Body of a pneumatic three-jaw gripper: a piston drives a wedge, which spreads the jaws. z counts from the rear cover's joint; 500 a year.

- Piston: 79.6 mm, front face moving z 12.5 to 24.5; stops at z 21 inside its 31 mm recess with 4.6 kN. Air 6.5 bar, two G1/8 ports.
- Wedge: stem 15.97 mm; head z 27.5 to 49.5, reach 22.5 mm, guided on three flats 12.97 mm out.
- Jaws at 90°, 210°, 330°: underside z 32, 18 mm wide, 25.5 over three 15° ribs a side at z 34.7, 39.3, 43.9. 1,900 N acts at z 98. Cam tabs hang 1.5 mm below.
- Cover: 79.8 mm collar, eight M4 at radius 43.75; 5 mm pins and M6 through-screws at radius 45.
- Front plate: 41 mm, three M3 at radius 16.
- M8 switches at radius 50, in 20 × 16 mm brackets; magnetic switches at radius 43.5.
- Room: 145 mm circle.

The body needs a pressure-tight bore and three stiff guides in one piece, so that the jaws stay true to the piston. I turn it from 7075-T6 bar, mill it on an indexer and hard anodise it, which gives bore and guides a hard running surface.

The bore is 80 mm and 25 mm deep. Through-screw holes of 6.8 mm at radius 45 leave 1.6 mm of wall to the bore. The one between the ports leaves only 1.0 mm to port B's air slit; that strip is 3 mm high, and 6.5 bar bends it with about 3 MPa. The guides meet in the centre, and between them stand three noses, cut back to 13 mm, which guide the wedge's flats with 0.03 mm play as cut; anodising builds up 0.015 mm on each nose and leaves 0.015 mm.

Under the wedge's room only 2 mm of floor remains above the bore. A 30 mm boss on the end wall therefore takes the piston's 4.6 kN and reaches 2 mm under the noses.

Grooves are cut 0.05 mm clear over and under each rib, to leave room for the anodising. A 7 mm channel in each guide floor passes the cam's tab. Each switch bore ends on a 0.5 mm lip, which sets the switch's depth.

The model, in CadQuery:

```python
"""Housing."""

from math import cos, radians, sin, tan
import cadquery as cq

PITCH = {2.5: 0.45, 3: 0.5, 4: 0.7, 5: 0.8, 6: 1.0, 8: 1.25}
TAP_DRILL = {2.5: 2.05, 3: 2.5, 4: 3.3, 5: 4.2, 6: 5.0, 8: 6.8}
LEAD_IN, EDGE, REAM_RUN_OUT = 0.3, 0.3, 0.6
JAW_ANGLES = (90, 210, 330)
SIDE_ANGLES = (30, 150, 270)
CORNER_D, CORNER_CHAMFER = 120, 0.8
BARREL_D, BARREL_BLEND = 100, 2
FLANGE_Z, HEAD_Z, HOUSING_H = 20, 33, 52
FLANGE_FLAT, HEAD_FLAT = 50.5, 45
BEVEL_H, BEVEL_ANGLE = 8, 30
RECESS_D, RECESS_DEPTH = 41.6, 2
FRONT_BORE_R, FRONT_BORE_D, FRONT_BORE_DEPTH = 29, 12.5, 18  # seats of the optional pressure piece
FRONT_SEAT_D, FRONT_SEAT_DEPTH = 14, 2.5
LOCK_Z, LOCK_M = 37, 4  # threads for the screws that lock the pressure piece
CORNER_HOLE_Z, CORNER_HOLE_Y, CORNER_HOLE_M, CORNER_HOLE_DEPTH = 28, 10, 3, 6  # accessory threads
LABEL_AT, LABEL_L, LABEL_W, LABEL_T, LABEL_PLAY = (20.5, -34), 24, 9.5, 0.5, 0.2
MOUNT_R = 45
MOUNT_M = 8
SCALLOP_D, SCALLOP_MOUTH_D, SCALLOP_STEP_Z = 11, 11.5, 39.5
DOWEL_ANGLES = (0, 180)
DOWEL_D = 5
PIN_IN_HOUSING = 9
PIN_PRESS = 0.02
GUIDE_W, GUIDE_ROOT_W, GUIDE_FLOOR = 18.3, 25.8, 31.8
JAW_OVER_RIBS = 25.5
JAW_Z = 32
JAW_H = 21
RIB_COUNT, RIB_FIRST, RIB_PITCH, RIB_TIP, RIB_FLANK = 3, 2.7, 4.6, 1, 15
RIB_PLAY = 0.05  # over and under each rib; hard anodising leaves 0.07 of the two together
RIB_HEIGHTS = [RIB_FIRST + k * RIB_PITCH for k in range(RIB_COUNT)]
CHANNEL_W, CHANNEL_DEPTH = 7, 1.5  # for the cam's tab, and for the cutter of the lowest flanks
WEDGE_ROOM_FLOOR, WEDGE_ROOM_REACH, WEDGE_ROOM_CORNER = 27, 25, 4.5
NOSE_R = 13
NOSE_LEAD = 0.5
STEM_HOLE_D = 16.2
BORE_D, BORE_DEPTH, BORE_LEAD, BORE_LEAD_ANGLE = 80, 25, 1.2, 20
BOSS_D, BOSS_Z = 30, 21  # it stands on the end wall, holds the stem seal and stops the piston; it reaches under the noses, which take that load
STEM_GROOVE_D = 19.15
STEM_GROOVE_Z = 22.75
STEM_GROOVE_W = 2.5
COVER_SCREW_R = 43.75
COVER_SCREW_M = 4
COVER_SCREW_THREAD = 10
COVER_SCREW_ANGLES = [a for right in (67, 18, -13, -63) for a in (right, 180 - right)]
RING_CORD = 1.5
PORT_A, PORT_B, PORT_Z = 255, 285, 10
PORT_D = 9.73
PORT_DRILL = 8.8
PORT_THREAD = 6.6
PORT_DEPTH = 8
PORT_FACE_R, PORT_FACE_D = 49.3, 16
RELIEF_L, RELIEF_W, RELIEF_H = 13.4, 8, 3.5  # at each port's floor: it keeps the passage open past a fitting or a plug
PASSAGE_R = 45
PASSAGE_D = 3.4
PASSAGE_RING_D = 4
PASSAGE_SEAT_D, PASSAGE_SEAT_DEPTH = PASSAGE_RING_D + 2 * RING_CORD, 1.15
WINDOW_D, WINDOW_W = 20, 3  # slit from passage B into the cylinder, beyond the piston seal's track
WINDOW_R, WINDOW_Z = PASSAGE_R - WINDOW_D / 2, BORE_DEPTH - WINDOW_W
PASSAGE_DEPTHS = {PORT_A: PORT_Z, PORT_B: BORE_DEPTH + 1}
PLUG_M = 5
PLUG_THREAD = 6.5
PURGE_SIDE, PURGE_Y, PURGE_Z, PURGE_D, PURGE_DEPTH = 150, -9, 29, 3.8, 36.5
SENSOR_R = 50
SENSOR_HOLE_D = 8.2
SENSOR_WINDOW_D, SENSOR_LIP = 6, 0.5  # a switch (Sn 1.5) pushed home on this lip stands 0.7 from the cam's tab and 2.2 from the jaw
SENSOR_STOP_Z = GUIDE_FLOOR - CHANNEL_DEPTH - SENSOR_LIP
BRACKET_SEAT = 45.3
BRACKET_T = 11.2
BRACKET_W = 20
BRACKET_H = 16
BRACKET_CORNER = 2.5
BRACKET_PLAY = 0.2
BRACKET_M = 2.5
BRACKET_THREAD = 3.5
BRACKET_SCREW_Y, BRACKET_SCREW_PITCH = 6.5, 7.5
FIXING_HOLES = [(BRACKET_SCREW_Y, (BRACKET_H + side * BRACKET_SCREW_PITCH) / 2) for side in (-1, 1)]
CLAMP_HOLE = (-BRACKET_SCREW_Y, BRACKET_H / 2)
BRACKET_HOLES = [*FIXING_HOLES, CLAMP_HOLE]
SLOT_ANGLE, SLOT_Y, SLOT_R, SLOT_D, SLOT_DEPTH = 48, 3, 43.5, 4.2, 30
SLOT_NECK, SLOT_NECK_END, SLOT_MOUTH, SLOT_MOUTH_R = 3, 28, 4, 46.5
PLATE_SCREW_R = 16
PLATE_SCREW_M = 3
PLATE_SCREW_THREAD = 4.25
PLATE_Z = HOUSING_H - RECESS_DEPTH


def polar(radius, angle):
    return radius * cos(radians(angle)), radius * sin(radians(angle))


def turn(angle):
    """A turn about the centre line."""
    return cq.Location((0, 0, 0), (0, 0, 1), angle)


def facing(angle, radius, y=0, z=0):
    """A place whose z axis points outward along a radius; its x lies across, its y along the centre line."""
    return turn(angle) * cq.Location(cq.Plane.named("YZ", (radius, y, z)))


def from_front(radius, angle, z):
    """A place whose z axis points to the front."""
    return cq.Location((*polar(radius, angle), z), (0, 0, 1), angle)


def from_rear(radius, angle):
    """A place whose z axis points to the rear."""
    return cq.Location((*polar(radius, angle), 0), (1, 0, 0), 180)


def slot_places():
    """Where the rounds of the two C-slots open to the rear."""
    return [turn(SLOT_ANGLE) * cq.Location((SLOT_R, y, 0), (1, 0, 0), 180) for y in (-SLOT_Y, SLOT_Y)]


def rib_half(y):
    """Half the thickness of a jaw's rib at y from the jaw's middle."""
    return RIB_TIP / 2 + (JAW_OVER_RIBS / 2 - y) * tan(radians(RIB_FLANK))


def toothed(width, over_teeth, bottom, top, play=0):
    """Corners of the guide's section, as (y, height over the jaw's underside)."""
    side = [(width / 2, bottom)]
    for z in RIB_HEIGHTS:
        for y, way in ((width / 2, -1), (over_teeth / 2, -1), (over_teeth / 2, 1), (width / 2, 1)):
            side.append((y, z + way * (rib_half(y) + play)))
    side.append((width / 2, top))
    return side + [(-y, z) for y, z in reversed(side)]


def drill_depth(m, thread):
    """A blind hole is drilled 1.5 pitches and a little deeper than it is tapped."""
    return round(thread + 1.5 * PITCH[m] + 0.1, 1)


def tapped_hole(body, places, m, thread):
    body = body.pushPoints(places).hole(m, thread)
    return body.pushPoints(places).hole(TAP_DRILL[m], drill_depth(m, thread))


def led_in_hole(body, places, d, depth):
    return body.pushPoints(places).cskHole(d, d + 2 * LEAD_IN, 90, depth)


def reamed_hole(body, places, d, depth):
    body = led_in_hole(body, places, d, depth)
    return body.pushPoints(places).hole(round(d - 0.2, 1), depth + REAM_RUN_OUT)


def cut_at(body, tool, angles):
    """Cut a tool drawn along the x axis at each of the angles."""
    for angle in angles:
        body = body.cut(tool.rotate((0, 0, 0), (0, 0, 1), angle))
    return body


def housing_outline():
    """Half section of the turned housing, as (radius, z)."""
    barrel, corner, bore, stem, recess = BARREL_D / 2, CORNER_D / 2, BORE_D / 2, STEM_HOLE_D / 2, RECESS_D / 2
    return [(bore + BORE_LEAD * tan(radians(BORE_LEAD_ANGLE)), 0), (barrel, 0), (barrel, FLANGE_Z - BARREL_BLEND),
            (barrel + BARREL_BLEND, FLANGE_Z), (corner - EDGE, FLANGE_Z), (corner, FLANGE_Z + EDGE), (corner, HOUSING_H - CORNER_CHAMFER),
            (corner - CORNER_CHAMFER, HOUSING_H), (recess + EDGE, HOUSING_H), (recess, HOUSING_H - EDGE), (recess, PLATE_Z), (stem, PLATE_Z),
            (stem, BOSS_Z + LEAD_IN), (stem + LEAD_IN, BOSS_Z), (BOSS_D / 2, BOSS_Z), (BOSS_D / 2, BORE_DEPTH), (bore, BORE_DEPTH), (bore, BORE_LEAD)]


housing = (
    cq.Workplane("XZ")
    .polyline(housing_outline())
    .close()
    .revolve(360, (0, 0, 0), (0, 1, 0))
    .copyWorkplane(cq.Workplane("XY"))
    .pushPoints([(0, 0, STEM_GROOVE_Z + STEM_GROOVE_W)])
    .hole(STEM_GROOVE_D, STEM_GROOVE_W)
)

# Three stepped and bevelled sides
side_cut = (
    cq.Workplane("XZ")
    .polyline([(FLANGE_FLAT, 0), (CORNER_D, 0), (CORNER_D, HOUSING_H),
               (HEAD_FLAT - BEVEL_H * tan(radians(BEVEL_ANGLE)), HOUSING_H), (HEAD_FLAT, HOUSING_H - BEVEL_H),
               (HEAD_FLAT, HEAD_Z), (FLANGE_FLAT - EDGE, HEAD_Z), (FLANGE_FLAT, HEAD_Z - EDGE)])
    .close()
    .extrude(CORNER_D / 2, both=True)
)
housing = cut_at(housing, side_cut, SIDE_ANGLES)

# Toothed guides, which meet in the centre
mouth = HOUSING_H - JAW_Z
guide = (
    cq.Workplane("YZ", origin=(0, 0, JAW_Z))
    .polyline(toothed(GUIDE_W, GUIDE_ROOT_W, GUIDE_FLOOR - JAW_Z, JAW_H, RIB_PLAY))
    .close()
    .extrude(CORNER_D / 2)
    .polyline([(-GUIDE_W / 2, mouth - EDGE), (GUIDE_W / 2, mouth - EDGE),
               (GUIDE_W / 2 + EDGE, mouth), (-GUIDE_W / 2 - EDGE, mouth)])
    .close()
    .extrude(CORNER_D / 2)
)
housing = cut_at(housing, guide, JAW_ANGLES)

# Room for the wedge, the noses that guide it, and channels for the cams' tabs
wedge_room = (
    cq.Workplane("XY", origin=((WEDGE_ROOM_REACH - WEDGE_ROOM_CORNER) / 2, 0, WEDGE_ROOM_FLOOR))
    .rect(WEDGE_ROOM_REACH + WEDGE_ROOM_CORNER, GUIDE_W)
    .extrude(GUIDE_FLOOR - WEDGE_ROOM_FLOOR)
    .edges("|Z")
    .fillet(WEDGE_ROOM_CORNER)
)
housing = cut_at(housing, wedge_room, JAW_ANGLES)
nose_cut = (
    cq.Workplane("XZ")
    .polyline([(0, WEDGE_ROOM_FLOOR), (NOSE_R, WEDGE_ROOM_FLOOR), (NOSE_R, PLATE_Z - NOSE_LEAD), (NOSE_R + NOSE_LEAD, PLATE_Z),
               (0, PLATE_Z)])
    .close()
    .extrude(GUIDE_W / 2, both=True)
)
housing = cut_at(housing, nose_cut, SIDE_ANGLES)
channel = (
    cq.Workplane("XY", origin=(CORNER_D / 2, 0, GUIDE_FLOOR))
    .rect(CORNER_D, CHANNEL_W)
    .extrude(-CHANNEL_DEPTH)
)
housing = cut_at(housing, channel, JAW_ANGLES)
housing = led_in_hole(housing, [(0, 0, WEDGE_ROOM_FLOOR)], STEM_HOLE_D, 1)

# Jaw face: front bores, mounting holes, nameplate recess
housing = led_in_hole(housing, [from_front(FRONT_BORE_R, a, HOUSING_H) for a in SIDE_ANGLES], FRONT_SEAT_D, FRONT_SEAT_DEPTH)
housing = led_in_hole(housing, [from_front(FRONT_BORE_R, a, HOUSING_H - FRONT_SEAT_DEPTH) for a in SIDE_ANGLES],
                      FRONT_BORE_D, FRONT_BORE_DEPTH - FRONT_SEAT_DEPTH)
housing = (
    housing.pushPoints([from_front(MOUNT_R, a, HOUSING_H) for a in SIDE_ANGLES])
    .cboreHole(SCALLOP_D, SCALLOP_MOUTH_D, HOUSING_H - SCALLOP_STEP_Z, HOUSING_H - HEAD_Z)
)
housing = led_in_hole(housing, [from_front(MOUNT_R, a, HEAD_Z) for a in SIDE_ANGLES], TAP_DRILL[MOUNT_M], HEAD_Z)
housing = tapped_hole(housing, [from_front(PLATE_SCREW_R, a, PLATE_Z) for a in SIDE_ANGLES], PLATE_SCREW_M, PLATE_SCREW_THREAD)
housing = housing.cut(
    cq.Workplane("XY", origin=(*LABEL_AT, HOUSING_H))
    .slot2D(LABEL_L + 2 * LABEL_PLAY, LABEL_W + 2 * LABEL_PLAY)
    .extrude(-LABEL_T)
)
housing = (
    housing.pushPoints([facing(a, MOUNT_R, z=LOCK_Z) for a in SIDE_ANGLES])
    .hole(LOCK_M, MOUNT_R - FRONT_BORE_R)
)

# Joint face: cover screws, centring pins, bores for the inductive switches
housing = tapped_hole(housing, [from_rear(COVER_SCREW_R, a) for a in COVER_SCREW_ANGLES], COVER_SCREW_M, COVER_SCREW_THREAD)
housing = reamed_hole(housing, [from_rear(MOUNT_R, a) for a in DOWEL_ANGLES], DOWEL_D - PIN_PRESS, PIN_IN_HOUSING)
housing = (
    housing.pushPoints([from_rear(SENSOR_R, a) for a in JAW_ANGLES])
    .cboreHole(SENSOR_WINDOW_D, SENSOR_HOLE_D, SENSOR_STOP_Z, GUIDE_FLOOR)
)

# Corners: bracket pockets with their threads, and accessory threads
pocket = (
    cq.Workplane("YZ", origin=(BRACKET_SEAT, 0, 0))
    .rect(BRACKET_W + BRACKET_PLAY, 2 * BRACKET_H + BRACKET_PLAY)
    .extrude(BRACKET_T)
    .edges("|X")
    .fillet(BRACKET_CORNER)
)
housing = cut_at(housing, pocket, JAW_ANGLES)
housing = tapped_hole(housing, [facing(a, BRACKET_SEAT, *hole) for a in JAW_ANGLES for hole in BRACKET_HOLES],
                      BRACKET_M, BRACKET_THREAD)
housing = tapped_hole(housing, [facing(a, CORNER_D / 2, y, CORNER_HOLE_Z) for a in JAW_ANGLES for y in (-CORNER_HOLE_Y, CORNER_HOLE_Y)],
                      CORNER_HOLE_M, CORNER_HOLE_DEPTH)

# C-slots for the magnetic switches
for radius, width, end in ((SLOT_R, SLOT_NECK, SLOT_NECK_END), (SLOT_MOUTH_R, SLOT_MOUTH, HEAD_Z)):
    slots = (
        cq.Workplane("YZ", origin=(radius, 0, 0))
        .pushPoints([(-SLOT_Y, 0), (SLOT_Y, 0)])
        .slot2D(2 * end + width, width, 90)
        .extrude(CORNER_D / 2 - radius)
    )
    housing = cut_at(housing, slots, [SLOT_ANGLE])
housing = housing.pushPoints(slot_places()).hole(SLOT_D, SLOT_DEPTH)

# Main ports, their passages to the cover, and the slit from B into the front of the bore
ports = [facing(a, PORT_FACE_R, z=PORT_Z) for a in (PORT_A, PORT_B)]
housing = (
    housing.pushPoints([facing(a, PORT_FACE_R + BARREL_BLEND, z=PORT_Z) for a in (PORT_A, PORT_B)])
    .hole(PORT_FACE_D, BARREL_BLEND)
    .pushPoints(ports)
    .hole(PORT_D, PORT_THREAD)
    .pushPoints(ports)
    .hole(PORT_DRILL, PORT_DEPTH)
)
relief = (
    cq.Workplane("YZ", origin=(PORT_FACE_R - PORT_DEPTH, 0, PORT_Z))
    .slot2D(RELIEF_L, RELIEF_W, 90)
    .extrude(RELIEF_H)
)
for angle, depth in PASSAGE_DEPTHS.items():
    housing = cut_at(housing, relief, [angle])
    housing = (
        housing.pushPoints([from_rear(PASSAGE_R, angle)])
        .cboreHole(PASSAGE_D, PASSAGE_SEAT_D, PASSAGE_SEAT_DEPTH, depth)
    )
housing = housing.pushPoints([(*polar(WINDOW_R, PORT_B), WINDOW_Z + WINDOW_W)]).hole(WINDOW_D, WINDOW_W)

# Purge port into the wedge's room
purge = [facing(PURGE_SIDE, FLANGE_FLAT, PURGE_Y, PURGE_Z)]
housing = tapped_hole(housing, purge, PLUG_M, PLUG_THREAD)
housing = housing.pushPoints(purge).cskHole(PURGE_D, PLUG_M + 2 * EDGE, 90, PURGE_DEPTH)

result = housing
```
